- Covers the knee lock at the top rear of an exoskeleton's right knee, against fingers, cloth and mud. It comes off for cable service with both cables in place.
- Datum: knee pivot and mid-plane.
- Side plates: outer faces 22 mm each side of mid-plane, tops 107 mm up. Each has M4 threads 100 mm up, 31 and 58 mm behind the pivot.
- Cable fitting at the top: 16 mm behind the pivot, pointing up; nut 11.5 mm over corners, head 9 mm.
- Cable fitting at the rear: 88 mm up, pointing back; head 9 mm, ending 95 mm behind the pivot; the cable is 5 mm.
- Room: on the inner side a round guard reaches 85 mm from the pivot. On the outer side a disc hangs 36 mm from mid-plane. Its rim, 107 to 109 mm from a centre 12 mm ahead of the pivot, reaches in to 26 mm from mid-plane. The disc pulls off. At the front the thigh tube's round socket stands up past the plates' tops, and comes to 5.5 mm behind the pivot.
- Knocks, rain; 20 a year.

This is a folded box in 1 mm 5052 sheet, which takes a tight bend without cracking. It is laser cut, then two sides and the rear wall are folded down. The rear wall is 41 mm wide between sides 44 mm apart, so the corners stay open and need no weld.

The sides lie against the side plates and take two M4 screws each, through 4.8 mm holes. The roof clears the plates by 1 mm. Button heads 2.2 mm high end 25.2 mm from mid-plane, 0.8 mm short of the disc's rim. The rim lies over the front outer screw, so the disc is pulled off before the cover.

The cover slides on from behind. A 14 mm notch in the roof is open at the front, so it passes round the upper fitting. A 10 mm slot in the rear wall is open at the bottom and drops over the rear cable.

The inner side stops 74 mm above the pivot and slopes up toward the front, which keeps it 5.6 mm clear of the round guard. The outer side runs on down to 22 mm at the rear.

The part in CadQuery (millimetres):

```python
"""Right lock cover."""

import cadquery as cq

LEFT, RIGHT = SIDES = (-1, 1)

CHEEK_GAP = 36
CHEEK_T = 4
CHEEK_TOP = 107
CHEEK_OUT = CHEEK_GAP / 2 + CHEEK_T
WIRE_Z = 88
NIPPLE_AT = (16, 77)
LOCK_COVER_SCREWS = [(31, 100), (58, 100)]
BOX_X, BOX_TOP, BOX_T, BOX_SKIRT, BOX_CHIN, BOX_WALL, BOX_NOTCH, BOX_HOLE = (8, 97), CHEEK_TOP + 2, 1, 74, 22, 41, (14, 10), 4.8


def slab(corners, start, end):
    """A plate through corners (x, z, radius), from y = start to y = end."""
    plate = (
        cq.Workplane("XZ", origin=(0, start, 0))
        .polyline([(x, z) for x, z, _ in corners])
        .close()
        .extrude(start - end)
    )
    for x, z, r in corners:
        if r:
            corner = cq.selectors.NearestToPointSelector((x, (start + end) / 2, z))
            plate = plate.edges(corner).fillet(r)
    return plate


def box_side(outer):
    """A side of the lock cover, from where its bend ends."""
    front, rear, top = BOX_X[0], BOX_X[1] - 2 * BOX_T, BOX_TOP - 2 * BOX_T
    hem = [(60, BOX_SKIRT, 10), (87, BOX_CHIN, 2), (rear, BOX_CHIN, 2)] if outer else [(56, BOX_SKIRT, 4), (rear, BOX_SKIRT, 2)]
    return [(front, top, 0), (front, 96, 3), *hem, (rear, top, 0)]


side = RIGHT

(front, rear), t, half, top, under = BOX_X, BOX_T, CHEEK_OUT + BOX_T, BOX_TOP, BOX_TOP - 2 * BOX_T

roof = (
    cq.Workplane("YZ", origin=(front, 0, 0))
    .moveTo(-half, under)
    .radiusArc((-half + 2 * t, top), 2 * t)
    .lineTo(half - 2 * t, top)
    .radiusArc((half, under), 2 * t)
    .lineTo(half - t, under)
    .radiusArc((half - 2 * t, top - t), -t)
    .lineTo(-half + 2 * t, top - t)
    .radiusArc((-half + t, under), -t)
    .close()
    .extrude(rear - 2 * t - front)
)
wall = (
    cq.Workplane("XZ")
    .moveTo(rear - 4 * t, top)
    .lineTo(rear - 2 * t, top)
    .radiusArc((rear, under), 2 * t)
    .lineTo(rear, BOX_SKIRT)
    .lineTo(rear - t, BOX_SKIRT)
    .lineTo(rear - t, under)
    .radiusArc((rear - 2 * t, top - t), -t)
    .lineTo(rear - 4 * t, top - t)
    .close()
    .extrude(BOX_WALL / 2, both=True)
)

part = roof.union(wall)
for s in SIDES:
    part = part.union(slab(box_side(s == side), *sorted((s * half, s * CHEEK_OUT))))

nipple_notch = (
    cq.Workplane("XY", origin=(front, 0, under))
    .slot2D(2 * (NIPPLE_AT[0] - front) + BOX_NOTCH[0], BOX_NOTCH[0])
    .extrude(2 * t)
)
wire_notch = (
    cq.Workplane("YZ", origin=(rear - t, 0, BOX_SKIRT))
    .slot2D(2 * (WIRE_Z - BOX_SKIRT) + BOX_NOTCH[1], BOX_NOTCH[1], 90)
    .extrude(t)
)
screw_holes = (
    cq.Workplane("XZ")
    .pushPoints(LOCK_COVER_SCREWS)
    .circle(BOX_HOLE / 2)
    .extrude(half, both=True)
)

result = part.cut(nipple_notch).cut(wire_notch).cut(screw_holes)
```
